Design the large gear in the waist drive of a welding robot. It takes the motor's pinion and turns the reducer's input sleeve. Yearly need: 400, one each.

Datum is the top face of the sleeve, upward positive. The sleeve has a spigot of 61.96 mm, 4 mm high, and six M5 threads on a 76 mm circle. A fixed 50 mm tube runs up the middle. The pinion has 26 teeth of module 1.5, its axis is 90 mm away and its teeth span −1 to 17 mm. The drive needs a ratio close to 3.6.

A ball bearing, 60 × 75 × 7 mm, steadies the top of your gear. Its lower face is at 13 mm, and its inner ring is 66 mm outside. The housing is 160 mm across, with its roof at 14 mm; above the bearing there is room to 21 mm.

Peak torque is 37 N m, at up to 950 rpm, in grease. Robots on hire start and stop all day.

A centre distance of 90 mm at module 1.5 asks for 120 teeth in all, so this gear has 94 and the ratio is 3.62. It is 144 mm over the tips, inside the 160 mm housing.

The peak puts 37 / 0.0705 = 525 N on the teeth. Over a 12 mm face that is about 70 MPa of bending, so wear decides the material: 16MnCr5, hobbed and case-hardened. The face lies wholly within the pinion's and 2 mm under the roof.

A recess of 62 mm, 5 mm deep, centres the gear on the sleeve. The six M5 heads would reach under the bearing, which clears the gear by only 1 mm. So they sink into counterbores that leave 6.5 mm to clamp.

The hub steps to 64 mm for the last millimetre below the bearing, so that it touches only the inner ring. A 60 mm journal then runs to 20 mm. The 53 mm bore clears the fixed tube by 1.5 mm all round.

The model, in CadQuery:

```python
"""Centre gear."""

import math
import cadquery as cq

LEAD = 0.5  # lead-in chamfer of pilots and seats

MODULE = 1.5
WHEEL_Z = 94
BACKLASH = 0.08
WHEEL_W = 12
WHEEL_BORE = 62
WHEEL_RECESS = 5
SLEEVE_BORE = 53
BEARING_6712 = (60, 75, 7, 66)
WHEEL_SHOULDER = (64, WHEEL_W + 1)
WHEEL_TOP = WHEEL_SHOULDER[1] + BEARING_6712[2]
BOLT_PCD = 76
BOLT_COUNT = 6
BOLT_GRIP = 6.5
BOLT_CLEARANCE = 5.5
BOLT_COUNTERBORE = 9.5


def polar(radius, angle):
    return radius * math.cos(math.radians(angle)), radius * math.sin(math.radians(angle))


def flank(module, teeth, backlash):
    """Radius and half tooth angle at four heights of a 20 degree involute flank."""
    pitch = module * teeth / 2
    base, root = pitch * math.cos(math.radians(20)), pitch - 1.25 * module

    def involute(r):
        a = math.acos(min(base / r, 1))
        return math.tan(a) - a

    def half(r):
        return math.degrees((math.pi * module / 2 - backlash) / 2 / pitch + involute(pitch) - involute(r))

    return [(r, half(r)) for r in (root, max(base, root + 0.2 * module), pitch, pitch + module)]


def spur(teeth):
    """Gear outline with a tooth on +x."""
    root, low, mid, tip = flank(MODULE, teeth, BACKLASH)

    def at(level, side, k):
        return polar(level[0], 360 * k / teeth + side * level[1])

    profile = cq.Workplane("XY").moveTo(*at(root, 1, -1))
    for k in range(teeth):
        profile = (
            profile.lineTo(*at(root, -1, k))
            .lineTo(*at(low, -1, k))
            .threePointArc(at(mid, -1, k), at(tip, -1, k))
            .threePointArc(at(tip, 0, k), at(tip, 1, k))
            .threePointArc(at(mid, 1, k), at(low, 1, k))
            .lineTo(*at(root, 1, k))
        )
    return profile.close()


WHEEL_HUB = [
    (0, WHEEL_W),
    (WHEEL_SHOULDER[0] / 2, WHEEL_W),
    (WHEEL_SHOULDER[0] / 2, WHEEL_SHOULDER[1]),
    (BEARING_6712[0] / 2, WHEEL_SHOULDER[1]),
    (BEARING_6712[0] / 2, WHEEL_TOP - LEAD),
    (BEARING_6712[0] / 2 - LEAD, WHEEL_TOP),
    (0, WHEEL_TOP),
]
RECESS = [
    (0, 0),
    (WHEEL_BORE / 2 + LEAD, 0),
    (WHEEL_BORE / 2, LEAD),
    (WHEEL_BORE / 2, WHEEL_RECESS),
    (0, WHEEL_RECESS),
]

hub = cq.Workplane("XZ").polyline(WHEEL_HUB).close().revolve(360, (0, 0), (0, 1))
recess = cq.Workplane("XZ").polyline(RECESS).close().revolve(360, (0, 0), (0, 1))
sleeve_bore = cq.Workplane("XY").circle(SLEEVE_BORE / 2).extrude(WHEEL_TOP)

gear = spur(WHEEL_Z).extrude(WHEEL_W).union(hub).cut(recess).cut(sleeve_bore)

# Clearance holes with a counterbore above the head's seat
gear = (
    gear.copyWorkplane(cq.Workplane("XY", origin=(0, 0, WHEEL_W)))
    .polarArray(BOLT_PCD / 2, 0, 360, BOLT_COUNT)
    .cboreHole(BOLT_CLEARANCE, BOLT_COUNTERBORE, WHEEL_W - BOLT_GRIP)
)

result = gear
```
